- A lens that shows a robot's state to people on every side. It also keeps a soft push button in place.
- Zero is the floor of the cap that it snaps into.
- Cap: 84.2 mm bore, with four windows at 45°, 7 mm wide, out to 42.75 mm radius. Their roofs slope at 45° and lie at 2 mm height where they meet the bore. At 180° a notch, 4 mm wide, goes through the rim down to the floor and lets a blade in under the lens.
- Foam gasket on the floor, 79.8 to 83.6 mm diameter, to be squeezed from 1.5 to 1 mm.
- Below: a board 79.4 mm across, top at 1.6 mm, with 36 LEDs in a circle.
- Button: 63.8 mm across. Its sealing rim reaches 66.4 mm diameter and 9 mm height, and wants 0.75 mm of squeeze.
- Snapped on by hand, prised off for service. IP54.
- 1,000 robots a year, one each.

Single LEDs should blend into one ring of light, so the lens is opal polycarbonate, injection moulded. PC also stands the bending of a snap fit better than acrylic.

The top slopes outward in one curve from 64 mm to 84 mm diameter. It can be seen from above and from the side, and sheds water. The skirt is 1.6 mm thick and presses the gasket to 1 mm.

Four barbs, 6 mm wide, stand 0.5 mm out of the skirt and catch 0.4 mm behind the cap's bore. Their backs slope at 45°, so a blade under the ring frees it without breaking them.

The inner lip reaches over the button's rim at 8.3 mm height. It squeezes the rim by 0.75 mm, so one snap closes both the outer and the inner seal, with no screws in view.

The part in CadQuery (millimetres):

```python
"""Light ring. Here z = 0 is the cap's underside, 2 mm below the cap's floor."""

import cadquery as cq

CAP_FLOOR = 2
CAP_H = 7
LIGHT_R, LIGHT_TOP = (32, 42), 12.5
BARB_OUT, BARB_WIDTH, BARB_LAND = 0.5, 6, 0.6  # four hold the light ring in the cap; their backs slope at 45 degrees
GASKET_FITTED = 1  # under the light ring's skirt
SKIRT_Z = CAP_FLOOR + GASKET_FITTED


def spaced(count, first=0):
    return [first + 360 * k / count for k in range(count)]


def barbs():
    """The light ring's barbs."""
    root, tip = LIGHT_R[1] - 0.15, LIGHT_R[1] + BARB_OUT
    ridge = SKIRT_Z + BARB_LAND + LIGHT_R[1] + BARB_OUT  # radius plus height, all along the back
    block = (
        cq.Workplane("XY", origin=(LIGHT_R[1], 0, SKIRT_Z))
        .rect(BARB_WIDTH, BARB_WIDTH)
        .extrude(CAP_H, taper=1)
    )
    barb = (
        cq.Workplane("XZ")
        .polyline([(root, SKIRT_Z), (tip, SKIRT_Z), (tip, ridge - tip), (root, ridge - root)])
        .close()
        .extrude(BARB_WIDTH, both=True)
        .intersect(block)
    )
    return [barb.rotate((0, 0, 0), (0, 0, 1), angle) for angle in spaced(4, 45)]


BUTTON_RIM = LIGHT_TOP - 2.2  # the light ring's lip holds the button down here
LIGHT_RING_TOP = [(LIGHT_R[0], BUTTON_RIM), (LIGHT_R[0] + 0.1, LIGHT_TOP), (LIGHT_R[0] + 5, LIGHT_TOP - 1.8), (LIGHT_R[1] - 0.1, CAP_H + 0.5), (LIGHT_R[1], SKIRT_Z)]
LIGHT_RING_UNDER = [(LIGHT_R[0] + 1.5, BUTTON_RIM), (LIGHT_R[0] + 4.5, LIGHT_TOP - 3.5), (LIGHT_R[1] - 1.7, CAP_H - 0.4), (LIGHT_R[1] - 1.6, SKIRT_Z)]

lens = (
    cq.Workplane("XZ")
    .moveTo(*LIGHT_RING_TOP[1])
    .threePointArc(LIGHT_RING_TOP[2], LIGHT_RING_TOP[3])
    .polyline([LIGHT_RING_TOP[4], *LIGHT_RING_UNDER[::-1], LIGHT_RING_TOP[0]], includeCurrent=True)
    .close()
    .revolve(360, (0, 0, 0), (0, 1, 0))
)
for barb in barbs():
    lens = lens.union(barb)

result = lens
```
